Design the piece that holds a belt idler's stud and lets a fitter set the belt. It is used on two axes of each filling machine, 400 a year.

It sits against the back of a 12 mm aluminium plate. The datum is the idler's middle position. The plate has M5 threads 21 mm either side of the datum, across the belt, and a slot 25 mm wide and 33 mm long through which the stud reaches forward. The stud's seat is 8.54 mm in diameter and must stay tight.

The idler has to move 4 mm each way along the belt. The belt's two spans together pull with up to 240 N, 21 mm in front of the plate's back. On one axis a wall stands 20 mm outward from the datum. The setting must survive transport.

Two things shape this piece: 8 mm of adjustment, and a wall only 20 mm from the idler. With 4 mm of travel outward, the half-length must stay under 16 mm. I make it 28 mm long, which leaves 2 mm at the end of travel.

Across the belt it is 56 mm wide. It therefore bears on 15.5 mm of plate at each side of the 25 mm slot. Two slots, 5.5 mm wide with 8 mm between end centres, take M5 screws from behind.

The belt's moment is 240 × 21 = 5.0 N m. With the idler set fully inward, this piece's outer edge is 10 mm from the screws, so that adds some 500 N to the pair, which is little for M5. Their friction also holds the 240 N pull.

It is milled from 6061 in two set-ups. The middle hole is reamed to 8.5 mm for a press fit of 0.04 mm, and the 8 mm thickness gives the stud its length of grip.

The part in CadQuery (millimetres):

```python
"""Tensioner."""

import cadquery as cq

SIDES = (-1, 1)
CLEARANCE = {3: 3.4, 4: 4.5, 5: 5.5, 6: 6.6, 8: 9, 10: 11, 12: 13.5}
LEAD_IN = 0.5
TENSIONER_L, TENSIONER_W, TENSIONER_T, TENSIONER_SCREW, TAKE_UP = 28, 56, 8, 21, 8


def bore(body, points, d):
    """A seat with a lead-in."""
    return body.pushPoints(points).cskHole(d, d + 2 * LEAD_IN, 90)


def tensioner_screws(u=0):
    return [(u, s * TENSIONER_SCREW) for s in SIDES]


tensioner = (
    cq.Workplane("XY")
    .rect(TENSIONER_L, TENSIONER_W)
    .extrude(-TENSIONER_T)
    .edges("|Z")
    .fillet(3)
    .pushPoints(tensioner_screws())
    .slot2D(TAKE_UP + CLEARANCE[5], CLEARANCE[5])
    .cutBlind(-TENSIONER_T)
)
tensioner = bore(tensioner, [(0, 0)], 8.5)

result = tensioner
```
